A track sprocket's shaft needs its own bearings on the hull's side wall. Design their housing; we need 240 a year.

The wall's outer face is 0, outboard positive. Behind the 4 mm wall is a 12 mm steel plate with a 95 mm bore and eight M8 threads on a 115 mm circle. The wall's own bore is 95.4 mm.

The 35 mm shaft carries two bearings, each 72 mm outside and 17 mm wide, at -4 to 13 and 52 to 69. The outer one must fix the shaft endwise toward the sprocket. Beyond it a 65 x 8 mm lip seal runs on the sprocket's hub, whose rotating flange begins at 88. Inboard, a gearbox arm and its screws need the space behind -17.

The track pulls up to 12.7 kN sideways on the shaft at 110. Mud packs round the housing, and the hull behind it holds electronics.

The load hangs well outside the wall, so the housing is a stiff tube on a flange. I cast it in ductile iron with a cored bore and machine only seats, faces, grooves and holes.

The outer bearing is loaded with 12.7 x 105.5 / 56 = 23.9 kN, 46.5 mm beyond the flange's face. On the 90 mm body with its 72 mm bore that bends 1,110 N m, or 26 MPa. The 140 mm flange is 14 mm thick. The moment at the wall, 1.4 kN m, puts about 6 kN on the most loaded M8 screw.

A 94.95 mm spigot reaches 11 mm in, so 7 mm of it is centred by the thick plate. Both bearings share one straight 72 mm bore, cut in the same chucking as spigot and flange. It ends in a 3.5 mm shoulder at 69, and a circlip groove holds the inner bearing.

The seal has a 65 mm bore, ending at 82, 6 mm short of the turning flange. An O-ring groove lies outside the bolt holes and keeps water from them under the flange. Water could still creep in under the screws' heads and along their threads into the hull, so each screw gets a bonded sealing washer.

The model, in build123d:

```python
"""Bearing housing. Z runs outboard, and the wall's outer face is z = 150."""

import math
from build123d import *

DOWN = (Align.CENTER, Align.CENTER, Align.MAX)
CLEAR = {3: 3.4, 4: 4.5, 5: 5.5, 6: 6.6, 8: 9, 10: 11, 12: 13.5, 16: 17.5}
LEAD_IN = 0.8
HULL_HALF = 150
GEAR_PCD = 115
GEAR_BOLT = 8
GEAR_BOLT_COUNT = 8
SHAFT_BEARING_D = 72
SHAFT_BEARING_W = 17
INNER_BEARING_Y, OUTER_BEARING_Y = 146, 202
BORE_GROOVE_D = 75
BORE_GROOVE_W = 2.65
HOUSING_Y, HOUSING_FLANGE_D, HOUSING_FLANGE_T, HOUSING_D = (139, 232), 140, 14, 90
HOUSING_SPIGOT_D = 94.95
SEAL_D = 65
O_RING_D = 128
O_GROOVE_W = 3.4
O_GROOVE_DEPTH = 1.9


def lathe_section(profile, rounds=()):
    """Half section (r, z) of a round piece; rounds lists (corner, radius)."""
    with BuildSketch(Plane.XZ) as section:
        Polygon(*profile, align=None)
        for corner, radius in rounds:
            fillet(section.vertices().sort_by_distance((*corner, 0))[0], radius)
    return section.sketch


def polar(radius, degrees):
    return radius * math.cos(math.radians(degrees)), radius * math.sin(math.radians(degrees))


def circle_of(diameter, count, start=0):
    return [polar(diameter / 2, start + k * 360 / count) for k in range(count)]


GEAR_BOLTS = circle_of(GEAR_PCD, GEAR_BOLT_COUNT, 180 / GEAR_BOLT_COUNT)
HOUSING_SHOULDER, HOUSING_FACE = OUTER_BEARING_Y + SHAFT_BEARING_W, HULL_HALF + HOUSING_FLANGE_T
HOUSING_OUTSIDE = [(HOUSING_SPIGOT_D / 2 - LEAD_IN, HOUSING_Y[0]), (HOUSING_SPIGOT_D / 2, HOUSING_Y[0] + LEAD_IN), (HOUSING_SPIGOT_D / 2, HULL_HALF),
                   (HOUSING_FLANGE_D / 2 - LEAD_IN, HULL_HALF), (HOUSING_FLANGE_D / 2, HULL_HALF + LEAD_IN), (HOUSING_FLANGE_D / 2, HOUSING_FACE - LEAD_IN),
                   (HOUSING_FLANGE_D / 2 - LEAD_IN, HOUSING_FACE), (HOUSING_D / 2, HOUSING_FACE), (HOUSING_D / 2, HOUSING_Y[1] - 3), (HOUSING_D / 2 - 3, HOUSING_Y[1])]
HOUSING_SEAT_R = SHAFT_BEARING_D / 2  # H7: the outer rings stand still, between the shoulder and a circlip
HOUSING_BORE = [(HOUSING_SEAT_R + LEAD_IN, HOUSING_Y[0]), (HOUSING_SEAT_R, HOUSING_Y[0] + LEAD_IN), (HOUSING_SEAT_R, HOUSING_SHOULDER),
                (SEAL_D / 2, HOUSING_SHOULDER), (SEAL_D / 2, HOUSING_Y[1] - LEAD_IN), (SEAL_D / 2 + LEAD_IN, HOUSING_Y[1])]

with BuildPart() as housing:
    revolve(lathe_section(HOUSING_OUTSIDE + HOUSING_BORE[::-1], [((HOUSING_D / 2, HOUSING_FACE), 3)]), Axis.Z)
    with Locations((0, 0, INNER_BEARING_Y)):
        Cylinder(BORE_GROOVE_D / 2, BORE_GROOVE_W, align=DOWN, mode=Mode.SUBTRACT)
    with BuildSketch(Plane.XY.offset(HULL_HALF)):
        Circle(O_RING_D / 2 + O_GROOVE_W)
        Circle(O_RING_D / 2, mode=Mode.SUBTRACT)
    extrude(amount=O_GROOVE_DEPTH, mode=Mode.SUBTRACT)
    with Locations([(x, y, HOUSING_FACE) for x, y in GEAR_BOLTS]):
        Hole(CLEAR[GEAR_BOLT] / 2, HOUSING_FLANGE_T)

result = housing.part
```
